We need a housing for the nose of a spraying drone, 300 a year, that holds a camera between two lamps. Datum: the camera's axis, where it meets the housing's mounting plane; z points forward, y up.

- Camera: 14 mm barrel, 14 long, with its front at z = 35; a 15 mm square body behind it.
- Lamps: two 20 mm lenses at x = ±41, faces at z = 26.
- Lamp board: 104 x 18 x 1.6, front face at z = 13.6, with screw holes at x = ±22, y = 0.
- Canopy: holes at x = ±22, y = 17 for screws from behind, and a 10 mm hole on the axis for the leads. A 1 mm foam gasket lies between. The canopy's front is flat out to x = ±54, then rounds back: about 1.1 mm at x = ±59 and 2.5 mm at x = ±61.

All screws are 2.9 x 9.5 tapping screws. It sits in full sun and drifting chemical, and carries only its contents.

Sun and spray point to ASA, which keeps its strength outdoors. The shape is a thin shell with four inner posts. Injection moulding makes it in one shot, and every opening faces along z, so the tool needs no slides.

The shell is 122 wide and 26 deep, with 2 mm walls, 1.9 in the sloping roof. Its back is 47 high, to take in the canopy screws above the camera; the roof slopes down to a front 26 high. The sides have 2° of draft. A tapered snout, 22 across and 9 long, carries the barrel out to z = 35 in a 14.1 seat. The lamps sit in 20.1 holes.

Two posts end at z = 13.6, where the board rests on them; the other two reach the mounting plane. They are 5.8 across at their free ends, with 2.3 pilot holes for the tapping screws. A raised brow runs over the top.

Under the end walls the canopy lies 1.1 to 2.5 mm further back than in the middle, more than a 1 mm gasket can fill: a flat rim would let spray in to the lamp board. So the rim beyond x = ±54 runs back on a 10 mm radius to follow the canopy's curve, by 2.5 mm at x = ±61, and the foam is squeezed all round; this still needs no slides. The flat gasket bends back with the rim. The curve takes up 0.6 mm of it at each end, so the gasket's designer is asked to make it that much longer there.

CAD program (build123d, mm):

```python
"""Camera housing."""

import math
from build123d import *

BOND = 0.1
CAMERA_W = 122
CAMERA_L = 26
CAMERA_WALL = 2
CAMERA_BACK, CAMERA_FRONT, CAMERA_ROUND = (-15, 32), (-13, 13), 12
CANOPY_FLAT, CANOPY_ROUND = 54.4, 10  # the canopy's front: half width of its flat, radius of its corners
RIM_STOCK = 3  # behind the mounting plane, from which the rim's ends are cut
SNOUT_D, SNOUT_L, BARREL_D, LAMP_D, LAMP_X = 22, 9, 14, 20, 41
LAMP_BOARD_Z = 12
LAMP_BOARD_T = 1.6
BOSS_X, BOSS_Y, BOSS_D, PILOT_D = 22, 17, 6.6, 2.3
BOSS_ROWS = ((0, LAMP_BOARD_Z + LAMP_BOARD_T), (BOSS_Y, 0))
UP, DOWN = (Align.CENTER, Align.CENTER, Align.MIN), (Align.CENTER, Align.CENTER, Align.MAX)
CUT = Mode.SUBTRACT


def tan(a):
    return math.tan(math.radians(a))


def sink(d, depth):
    """A flat-bottomed hole down from each current location."""
    Cylinder(d / 2, depth, align=DOWN, mode=CUT)


def camera_form(inset):
    """The housing as a solid, with stock behind its rim; the room inside it (inset) runs out past that."""
    with BuildPart() as form:
        for z in (-RIM_STOCK - inset, CAMERA_L - inset):
            low, high = (b + (f - b) * z / CAMERA_L for b, f in zip(CAMERA_BACK, CAMERA_FRONT))
            with BuildSketch(Plane.XY.offset(z)):
                with Locations((0, (low + high - 0.15 * inset) / 2)):
                    RectangleRounded(CAMERA_W - 2 * z * tan(2) - 2 * inset, high - low - 2.15 * inset, CAMERA_ROUND - inset)
        loft()
        fillet(form.edges().group_by(Axis.Z)[-1], 3 - inset)
    return form.part


with BuildPart() as housing:
    add(camera_form(0))
    with BuildSketch(Plane.XZ):  # the canopy's front, which the rim follows back round both corners
        with Locations((0, -CANOPY_ROUND)):
            SlotCenterToCenter(2 * CANOPY_FLAT, 2 * CANOPY_ROUND)
    extrude(amount=CAMERA_W, both=True, mode=CUT)
    with BuildPart():  # raised brow
        for z, w, top in ((0, 84, CAMERA_BACK[1] + 1.2), (CAMERA_L - 4, 58, CAMERA_FRONT[1] + 4)):
            with BuildSketch(Plane.XY.offset(z)):
                with Locations((0, top - 4)):
                    Trapezoid(w, 8, 50)
        loft()
    with Locations((0, 0, CAMERA_L)):
        Cone(SNOUT_D / 2, SNOUT_D / 2 - 1, SNOUT_L, align=UP)
    add(camera_form(CAMERA_WALL), mode=CUT)
    with Locations((0, 0, CAMERA_L - CAMERA_WALL)):
        Cone(SNOUT_D / 2 - 2, SNOUT_D / 2 - 3, SNOUT_L, align=UP, mode=CUT)
    with BuildPart():  # bosses for the lamp board and for the canopy's screws
        for y, z in BOSS_ROWS:
            with Locations((-BOSS_X, y, z), (BOSS_X, y, z)):
                Cone(BOSS_D / 2 - 0.4, BOSS_D / 2, CAMERA_L - z, align=UP)
                Cone(PILOT_D / 2, PILOT_D / 2 - 0.1, 9.5, align=UP, mode=CUT)
        add(camera_form(CAMERA_WALL / 2), mode=Mode.INTERSECT)
    with Locations((0, 0, CAMERA_L + SNOUT_L)):
        sink(BARREL_D + BOND, 4)
    with Locations((-LAMP_X, 0, CAMERA_L), (LAMP_X, 0, CAMERA_L)):
        sink(LAMP_D + BOND, CAMERA_WALL)

result = housing.part
```
